The front of a food machine's cabinet needs closing for good; access is from the rear. The opening is 560 mm wide and 416.5 mm high, framed by square stainless tubes 50 mm deep with 2 mm outer corner radii. The closing face should sit no more than 1 mm behind the tubes' front faces, so that it wipes clean in one stroke. It carries no machinery, only knocks from knees and trolleys, but it must not drum or bulge. Flour dust and wet cloths reach it daily. Sixty are made a year.

A flat sheet of this size would warp as its edges are welded, and would drum afterwards. I fold a 20 mm lip backwards along all four sides. The lips stiffen the edges and lie along the tubes, so the seam can be welded without the sheet having to hold itself square.

The lips do nothing for the middle, though. Left as a bare 1.5 mm sheet, it would still drum when a knee strikes it, and the seam's shrinkage could bulge it. So the seam is welded in short runs on opposite sides, each left to cool. Then a self-adhesive butyl damping sheet, 400 x 300 x 2 mm, goes on the middle of the back; it covers half the face.

The sheet is 1.5 mm stainless 304, the same metal as the frame, so it welds to the tubes and needs no paint. It is laser-cut and folded on a press brake; sixty a year doesn't repay a press tool.

The face is 559 x 415.5 mm outside, 1 mm less each way than the 560 x 416.5 mm opening. One exactly as large as the opening would have no room to slide in, and a frame or a fold that is a few tenths out would jam it. The seam weld bridges the 0.5 mm this leaves on each side. Each lip stops 5 mm short of the corner, so neighbouring folds don't collide in the brake. The small notches this leaves are closed by the seam weld. There are no holes, as nothing passes through the front.

The part in OpenSCAD (millimetres):

```openscad
// Front panel.

$fn = 96;

SKIN = 1.5;
TUBE = 50;
CAB_W = 660;
CAB_LOW = 150;
CAB_TOP = 668;
FRAME_TOP = CAB_TOP - SKIN;
OPEN_W = CAB_W - 2 * TUBE;
OPEN_H = FRAME_TOP - CAB_LOW - 2 * TUBE;
PAN_LIP = 20;
PAN_RELIEF = 2;
SEAM_GAP = 0.5;  // room on each side to slide the panel in; the seam weld bridges it
eps = 0.01;

// A rectangle from y = bottom to y = top, with its two lower corners rounded.
module trough(w, bottom, top, r) {
    hull() {
        for (x = [-w / 2 + r, w / 2 - r])
            translate([x, bottom + r]) circle(r);
        translate([-w / 2, bottom + r]) square([w, top - bottom - r]);
    }
}

// The section of a bent sheet: a flat with a lip at each end, and inside radius t.
module folded(across, t) {
    difference() {
        trough(across, 0, PAN_LIP, 2 * t);
        trough(across - 2 * t, t, PAN_LIP + eps, t);
    }
}

// A panel with four lips. Its face lies on z = 0.
module pan(w, h) {
    relief = 2 * (2 * SKIN + PAN_RELIEF);
    union() {
        rotate([90, 0, 0])
            linear_extrude(h - relief, center = true) folded(w, SKIN);
        rotate([90, 0, 90])
            linear_extrude(w - relief, center = true) folded(h, SKIN);
        translate([-w / 2 + 2 * SKIN, -h / 2 + 2 * SKIN, 0])
            cube([w - 4 * SKIN, h - 4 * SKIN, SKIN]);
    }
}

// Once it is welded in, a butyl damping sheet, 400 x 300 x 2, goes on the middle of its back.
module front_panel() {
    pan(OPEN_W - 2 * SEAM_GAP, OPEN_H - 2 * SEAM_GAP);
}

front_panel();
```
